In a gimbal's cage the camera stands on a plate, and the plate must ride on two cross bars. Design the link between plate and bars.

Datum: midway between the bars, at the height of their axes.
- Bars: round, 15 mm, thin phenolic tubes, 60 mm apart.
- Plate: its underside lies 14 mm above the datum. It has four screw holes for M4 at ±20 mm along the bars and ±12 mm across them.
- A camera screw hangs under the plate. Its head is 9.5 mm across and 6.4 mm high, and it moves 15 mm each way across the bars from the middle.
- The assembly slides along the bars to balance roll, then stays put. Its screws must be reached from below.
- Load: a 4.5 kg camera, its mass about 107 mm above the bars, in any attitude from level to looking straight down, at up to 2 g.
- Keep it light: the motors swing it. 60 a year.

With the camera looking straight down, its weight tries to turn the link off the bars: 44 N x 107 mm x 2 = 9.4 N m, or about 160 N up on one bar and down on the other. So both bars run through closed eyes rather than lying in open seats.

The piece is milled from 6061-T6 and is 58 mm long. Its eyes are reamed to 15.05 mm, and slits of 1.5 mm on the outer sides let four M3 screws from below pinch the bars. Windows 30 mm wide open the middle of each eye. A 14 mm band remains round the bar at each end, where the screws are.

A 6 mm bridge joins the eyes and carries the plate, with four M4 threads. A slot 10.5 mm wide and 40.5 mm long lets the camera screw's head travel without touching.

The front ends flat, 45 mm from the datum, as the back does. A low boss there, 30 x 15 x 3 mm, would carry nothing, and add 3 g that the motors must swing.

The part in CadQuery (millimetres):

```python
"""Saddle."""

import cadquery as cq

CLEAR = {2: 2.4, 2.5: 2.9, 3: 3.4, 4: 4.5, 5: 5.5, 6.35: 6.8, 8: 8.6, 12: 12.5}
LEAD_IN = 0.5
SLIP = 0.05  # play of a clamp before it is drawn shut
SLIT = 1.5
ROD_D = 15
BAR_Y = 30
ROD_EYE = 21
ROD_PINCH = 11
SADDLE_W, SADDLE_TOP, SADDLE_PINCH, PLATE_BOLTS = 58, 14, (-23, 23), (20, 12)
SADDLE_WINDOW = (30, 17)
CAMERA_SLIDE = 30


def both(points):
    return [(side * x, y) for x, y in points for side in (1, -1)]


def quarters(points):
    return both([(x, end * y) for x, y in points for end in (1, -1)])


def symmetric(half):
    return half + [(-x, y) for x, y in reversed(half)]


def pinched(body, size, across, points):
    """The holes of pinch screws, sunk from below: clear up to the slit, tapped beyond it."""
    bottom = cq.Workplane("XY", origin=(0, 0, -across / 2)).pushPoints(points)
    clear = bottom.circle(CLEAR[size] / 2).extrude(across / 2)
    tapped = bottom.circle(size / 2).extrude(across)
    return body.cut(clear).cut(tapped)


def bar_clamps(body, wide, screws):
    """Bores, slits and pinch screws for both bottom bars, which run along x."""
    bores = (
        cq.Workplane("YZ")
        .pushPoints(both([(BAR_Y, 0)]))
        .circle((ROD_D + SLIP) / 2)
        .extrude(wide / 2, both=True)
    )
    # a lead-in at each mouth
    body = body.cut(bores).edges(cq.selectors.RadiusNthSelector(-1)).chamfer(LEAD_IN)
    pinch_y = BAR_Y + ROD_PINCH
    body = pinched(body, 3, ROD_EYE, [(x, side * pinch_y) for x in screws for side in (1, -1)])
    slits = (
        cq.Workplane("XY")
        .pushPoints([(0, pinch_y), (0, -pinch_y)])
        .box(wide, 2 * ROD_PINCH, SLIT)
    )
    return body.cut(slits)


end, eye = BAR_Y + ROD_PINCH + 4, ROD_EYE / 2
saddle = (
    cq.Workplane("YZ")
    .polyline(symmetric([(BAR_Y - eye, SADDLE_TOP - 6), (BAR_Y - eye, -eye), (end, -eye), (end, eye), (BAR_Y + 6, eye), (BAR_Y, SADDLE_TOP)]))
    .close()
    .extrude(SADDLE_W / 2, both=True)
    .edges("|X")
    .filter(lambda e: abs(e.Center().z - SADDLE_TOP + 6) < 0.01 or abs(abs(e.Center().y) - BAR_Y - 6) < 0.01)
    .fillet(5.5)
)
saddle = bar_clamps(saddle, SADDLE_W, SADDLE_PINCH)

# clears the camera screw's head
slide = cq.Workplane("XY").slot2D(CAMERA_SLIDE + 10.5, 10.5, 90).extrude(SADDLE_TOP, both=True)

# for lightness
window_y = BAR_Y + ROD_PINCH - SADDLE_WINDOW[1] / 2
windows = (
    cq.Workplane("XY")
    .pushPoints([(0, window_y), (0, -window_y)])
    .rect(*SADDLE_WINDOW)
    .extrude(SADDLE_TOP, both=True)
    .edges("|Z")
    .fillet(4.5)
)

bolts = cq.Workplane("XY").pushPoints(quarters([PLATE_BOLTS])).circle(2).extrude(SADDLE_TOP)

result = saddle.cut(slide).cut(windows).cut(bolts)
```
